Design the earth contact of a 16 A plug, from socket end to wire terminal. We make 200,000 plugs a year, with one in each.

Take the front of the plug's contact floor as zero, forward positive, in mm. The socket wants a 7 diameter pin, at most 37 long, and earth must touch first. The floor is 2.5 thick with a 7.2 hole. Behind it is a seat 9.4 across with a flat 3.7 from the pin's centre. A carrier with an 8.2 bore closes the seat at −4.7, and its pocket runs back to −34.5, with a slot 6.8 wide on the flat's side for a screwdriver.

The core is 1 to 2.5 mm², stripped 10, and is to be held by two M3 × 6 screws with 5.5 heads and ball ends of 1.6 radius. Plugging and unplugging load the pin with 30 N either way. Outdoor use; fault current must pass.

Free-cutting brass C360 turns cleanly from bar and conducts well; nickel plating protects it outdoors. The contact uses the full 37 mm, so that earth touches as early as the socket allows, and has a 2.5 mm rounded tip.

A 9 mm collar, 2 mm thick, takes the 30 N both ways with 0.2 mm of play. Its flat keys the pin, and the tapped holes lie on the same side, so both screws face the slot.

The barrel is 8 mm across with a 3.2 mm bore, 12.5 mm deep. Its wall gives the M3 screws 2.4 mm of thread, almost five pitches. The ball ends match the bore and close down to its floor, so thin cores hold too. The screws are 5.8 mm apart, so the heads clear each other by 0.3 mm, and a 10 mm strip reaches past the centre of the deeper one.

A 5 mm waist removes about 3 g and still leaves 19.6 mm².

The model, in FreeCAD:

```python
"""Earth pin."""

import FreeCAD as App
import Part
from FreeCAD import Vector
from math import cos, radians, sin, tan

WALL = 2.5
EARTH_D, EARTH_L, EARTH_TIP_R = 7, 37, 2.5
COLLAR_D, COLLAR_T, FLAT_X, FLAT_L = 9, 2, 3.6, 3
BARREL_D, BARREL_END, BARREL_EDGE, WAIST_D, WAIST_FRONT, WAIST_BACK = 8, -33.5, 0.4, 5, -8, -19.5
WIRE_D, WIRE_DEPTH, WIRE_LEAD = 3.2, 12.5, 0.6
TERMINAL_D = 3
EARTH_SCREWS = [-30.4, -24.6]


def section(points, tip_r):
    """A half section (r, z) about the axis; tip_r rounds the corner between its last and first points."""
    outline = Part.makePolygon([Vector(r, 0, z) for r, z in points])
    (r, z), (top_r, top_z) = points[0], points[-1]
    middle = Vector(top_r + tip_r * cos(radians(45)), 0, z + tip_r * sin(radians(45)))
    tip = Part.Arc(Vector(top_r, 0, top_z), middle, Vector(r, 0, z)).toShape()
    return Part.Face(Part.Wire([tip] + outline.Edges))


d = EARTH_D
length = EARTH_L
tip_r = EARTH_TIP_R
screws = EARTH_SCREWS

collar_z, barrel_r, wire_r, bore_z = -WALL - COLLAR_T, BARREL_D / 2, WIRE_D / 2, BARREL_END + WIRE_DEPTH
contact = [(d / 2, length - tip_r), (d / 2, -WALL), (COLLAR_D / 2, -WALL), (COLLAR_D / 2, collar_z), (barrel_r, collar_z)]
# Waist, barrel and wire bore
waist = [(barrel_r, WAIST_FRONT), (WAIST_D / 2, WAIST_FRONT), (WAIST_D / 2, WAIST_BACK), (barrel_r, WAIST_BACK)]
barrel = [(barrel_r, BARREL_END + BARREL_EDGE), (barrel_r - BARREL_EDGE, BARREL_END), (wire_r + WIRE_LEAD, BARREL_END),
          (wire_r, BARREL_END + WIRE_LEAD), (wire_r, bore_z), (0, bore_z + wire_r / tan(radians(59)))]
end = [(0, length), (d / 2 - tip_r, length)]
pin = section(contact + waist + barrel + end, tip_r).revolve(Vector(0, 0, 0), Vector(0, 0, 1), 360)

# The collar's flat and the tapped holes lie on the same side
flat = Part.makeBox(COLLAR_D, COLLAR_D, FLAT_L, Vector(FLAT_X, -COLLAR_D / 2, -WALL - FLAT_L))
pin = pin.cut(flat)
for z in screws:
    pin = pin.cut(Part.makeCylinder(TERMINAL_D / 2, BARREL_D, Vector(0, 0, z), Vector(1, 0, 0)))

result = pin
Part.show(result)
```
